Behind the front frame of a safe, each side of the door opening needs a vertical stop. On the lock side the shut door rests against it; on both sides the door's bolts catch behind it.

Measure x from the safe's middle and y back from its front face. The frame's opening ends at x = 155 and its rear face is at y = 15. The door's soft pads end at y = 15. The 30 mm bolts reach x = 161 on the lock side and 165 on the other, with their front side at y = 26.5 or further back. Lining boards begin at y = 26. An ammunition box 290 wide must pass between the two stops, and the door's rear corner sweeps a radius of 320.1 about an axis at x = 172, y = -18 on the other side. Horizontal stops fill the heights from 213 to 233 above and below the middle, between the uprights.

Prying can push one bolt forward with 5 kN. 4,000 a year.

A stock section does this job: S235 flat bar, 20 x 10, sawn to length and welded to the frame's back. Machining a step into the frame would need thicker plate and much milling.

The bar covers x = 148 to 168. So 13 mm lies on the frame and 7 mm stands into the opening, where the pads meet it. The bolts overlap it by 13 or more. Between the two bars 296 remains, enough for the 290 box, and the door's corner passes the edge by 1.6.

At 10 thick the bar ends at y = 25, which is 1.5 in front of the bolts and 1 short of the lining. If 5 kN acts at the very edge, the moment is 5 kN x 7 mm = 35 N m. Over a bolt's width of 30 that gives 70 MPa.

The length of 466 runs to the outer edges of the horizontal stops and closes the corners.

The part in CadQuery (millimetres):

```python
"""Stop upright.

The origin is the middle of the bar's rear face, which lies 158 to either side of the safe's middle and 25 behind its front.
Here x runs across the bar, y up and z toward the safe's front.
"""

import cadquery as cq

HEIGHT = 520
BORDER = 40
OPEN_H = HEIGHT - 2 * BORDER
STOP_W, STOP_T, STEP = 20, 10, 7
CLEAR_H = OPEN_H - 2 * STEP
w = STOP_W
h = CLEAR_H + 2 * STOP_W
t = STOP_T

result = cq.Workplane("XY").rect(w, h).extrude(t)
```
